- This screw cap closes the top of an outdoor fuse tube, clamps the fuse link's button and is the tube's upper contact. Crews remove it to renew the link.
- Heights are from the top face of the tube's threaded neck, on its axis.
- Neck: M22 × 1.5, threaded for 13 mm down from that face.
- Button: 19 ±0.5 mm across and 2.5 mm thick, lying on the neck.
- Contact: a silvered leaf with its underside at 10.5 mm. Its dimple is 20 mm across at the mouth, narrowing to 14 over 3 mm. The cap enters 2.5 mm, and must find it from 5 mm off centre.
- A rivet end, 4.5 mm across, hangs down to 12.8 mm.
- A spring presses the leaf down with about 60 N; 100 A passes continuously.
- Rain stays out; arc gas leaves only at the tube's bottom.
- Rods below leave room down to −12 mm.
- 20,000 a year.

Everything here is round except the grip for a spanner, so the cap is turned from 27 mm hexagon bar and the flats need no milling. Brass C360 cuts freely and conducts. Silver plating matches the leaf's.

The bore is blind, which shuts out rain and keeps the gas going down. It is 14 mm deep: 11 mm of thread, then a relief 3 mm long and 22.4 across. The thread can run out there, and the floor still presses squarely on the button. 

The head is a dome of 17 mm radius that bears on the rim of the dimple's 20 mm mouth. At 21 mm across, the head reaches just past that circle. Its top is a 10 mm flat, so it still enters the mouth when (20 − 10) / 2 = 5 mm off centre.

At 2.5 mm of entry the flat would strike the rivet by 0.2 mm. A pit 7 mm across and 1.2 deep leaves 1 mm clear.

CAD program (CadQuery, mm):

```python
"""Cap, mouth down. z = 0 is its mouth, 11.5 mm below the neck's top face.

NECK_TOP, SEAT_Z and CAP_Z count from a level 224.5 mm below that face.
"""

from math import radians, sqrt, tan
import cadquery as cq

NECK_D = 22
NECK_TOP = 224.5
CAP_AF, CAP_HEX, CAP_HEAD_D, CAP_DOME_R = 27, 17, 21, 17
CAP_DEPTH, CAP_RELIEF, CAP_RELIEF_D, CAP_FLAT_D, CAP_PIT_D, CAP_PIT = 14, 3, 22.4, 10, 7, 1.2
BUTTON_T = 2.5
CAP_Z = NECK_TOP + BUTTON_T - CAP_DEPTH
SEAT_Z = 235
DIMPLE_D, DIMPLE_H = 14, 3  # the cap enters 2.5, from up to 5 off centre
DOME_Z = SEAT_Z - sqrt(CAP_DOME_R**2 - (DIMPLE_D / 2 + DIMPLE_H) ** 2) - CAP_Z
CAP_TOP, CAP_RIM = (DOME_Z + sqrt(CAP_DOME_R**2 - d**2 / 4) for d in (CAP_FLAT_D, CAP_HEAD_D))


def hexagon(flats, height):
    """A hexagon with its corners chamfered at 30 degrees."""
    fall = flats / 10 * tan(radians(30))
    land = flats / 2 - 0.2
    envelope = (
        cq.Workplane("XZ")
        .polyline([(0, 0), (land, 0), (land + flats / 10, fall), (land + flats / 10, height - fall), (land, height), (0, height)])
        .close()
        .revolve(360, (0, 0, 0), (0, 1, 0))
    )
    return cq.Workplane("XY").polygon(6, flats / 2, circumscribed=True).extrude(height).intersect(envelope) if False else (
        cq.Workplane("XY").polygon(6, 2 * flats / sqrt(3)).extrude(height).intersect(envelope)
    )


# domed contact head
dome_mid = (CAP_FLAT_D + CAP_HEAD_D) / 4
head = (
    cq.Workplane("XZ")
    .moveTo(0, CAP_HEX)
    .lineTo(CAP_HEAD_D / 2, CAP_HEX)
    .lineTo(CAP_HEAD_D / 2, CAP_RIM)
    .threePointArc((dome_mid, DOME_Z + sqrt(CAP_DOME_R**2 - dome_mid**2)), (CAP_FLAT_D / 2, CAP_TOP))
    .lineTo(0, CAP_TOP)
    .close()
    .revolve(360, (0, 0, 0), (0, 1, 0))
)

relief = cq.Workplane("XY", origin=(0, 0, CAP_DEPTH)).circle(CAP_RELIEF_D / 2).extrude(-CAP_RELIEF)

cap = (
    hexagon(CAP_AF, CAP_HEX)
    .union(head)
    .faces(">Z").workplane().hole(CAP_PIT_D, CAP_PIT)  # clears the rivet end in the dimple
    .faces("<Z").workplane().hole(NECK_D, CAP_DEPTH)
    .cut(relief)
)

result = cap
```
